Close the rod end of an electric cylinder, guide the rod and keep dust out. The rod is 25 mm in diameter and extends 50 mm.

Heights are from the barrel's end face. The barrel is 52 mm square with 4 mm corners, a 41 mm bore and M5 threads on a 40 mm square. A rubber stop ring, 40 mm outside and 3 mm thick, sits against your part inside the bore, its upper face at −3 mm. Bought parts to house are a lined rod bush, 25 × 28 × 10 mm, and a cased wiper, 32 mm outside and 5 mm high with a 2 mm lip. With the rod in, a fork 38 mm wide comes down to +25 mm.

The rod's side load puts up to 420 N on the bush, and the end stop can push outwards with 1.44 kN. The rod must run true to the barrel. Workshop dust settles on top. Quantity: 360 a year.

Alignment decides this part: a bush out of line with the bore would bind the rod. I mill the cap from 6061-T6 and cut the bush seat and the spigot that enters the barrel in one set-up.

The body is 52 mm square and 12 mm thick, flush with the barrel. The spigot is 40.96 mm in diameter and 3 mm long, and its end face backs the stop ring. The 28 mm bush seat starts there, 10 mm deep. At 420 N the bush sees 420/(25 × 10) = 1.7 MPa.

The 32 mm wiper seat is cut 6 mm deep from above. To leave a 2 mm wall between the two seats, the cap needs 15 mm of height in the middle, so a 43 mm boss rises 3 mm with a rounded edge. The bore between the seats is 26 mm, clear of the rod.

Four M5 screws share the stop load at 360 N each. Their heads sink 6.5 mm into counterbores, which pass 2 mm outside the boss.

The part in CadQuery (millimetres):

```python
"""Front cap."""

import cadquery as cq

LEAD_IN = 0.5  # chamfer on both seats and the spigot
PILOT_PLAY = 0.04  # comes off each spigot
CLEAR = {2.5: 2.7, 3: 3.4, 4: 4.5, 5: 5.5}
COUNTERBORE = {3: 6, 4: 7.5, 5: 9.5}
SPIGOT_H = 3
BARREL_W, BARREL_R, BARREL_SCREWS = 52, 4, 40
CAP_T = 12
BARREL_BORE = 41
CAP_BOSS_D, CAP_BOSS_H, CAP_BOSS_EDGE = 43, 3, 2
CAP_SINK = 6.5
WIPER_D = 32
WIPER_SINK = 6
GUIDE_OD, GUIDE_L, CAP_BORE = 28, 10, 26  # ISO 3547 wrapped bush


top = CAP_T + CAP_BOSS_H
boss = cq.Workplane("XY").circle(CAP_BOSS_D / 2).extrude(top).faces(">Z").edges().fillet(CAP_BOSS_EDGE)
spigot = (
    cq.Workplane("XY")
    .circle((BARREL_BORE - PILOT_PLAY) / 2)
    .extrude(-SPIGOT_H)
    .faces("<Z")
    .edges()
    .chamfer(LEAD_IN)
)

cap = (
    cq.Workplane("XY")
    .rect(BARREL_W, BARREL_W)
    .extrude(CAP_T)
    .edges("|Z")
    .fillet(BARREL_R)
    .union(boss)
    .union(spigot)
)
cap = cap.faces(">Z").workplane(origin=(0, 0, 0)).hole(CAP_BORE)

# a bore with its lead-in, from either end
cap = cap.faces(">Z").workplane(origin=(0, 0, 0)).hole(WIPER_D, WIPER_SINK)
cap = cap.faces(">Z").edges(cq.selectors.RadiusNthSelector(0)).chamfer(LEAD_IN)
cap = cap.faces("<Z").workplane(origin=(0, 0, 0)).hole(GUIDE_OD, GUIDE_L)
cap = cap.faces("<Z").edges(cq.selectors.RadiusNthSelector(0)).chamfer(LEAD_IN)

cap = (
    cap.faces(">Z")
    .workplane(offset=-CAP_BOSS_H, origin=(0, 0, 0))
    .rect(BARREL_SCREWS, BARREL_SCREWS, forConstruction=True)
    .vertices()
    .cboreHole(CLEAR[5], COUNTERBORE[5], CAP_SINK)
)

result = cap
```
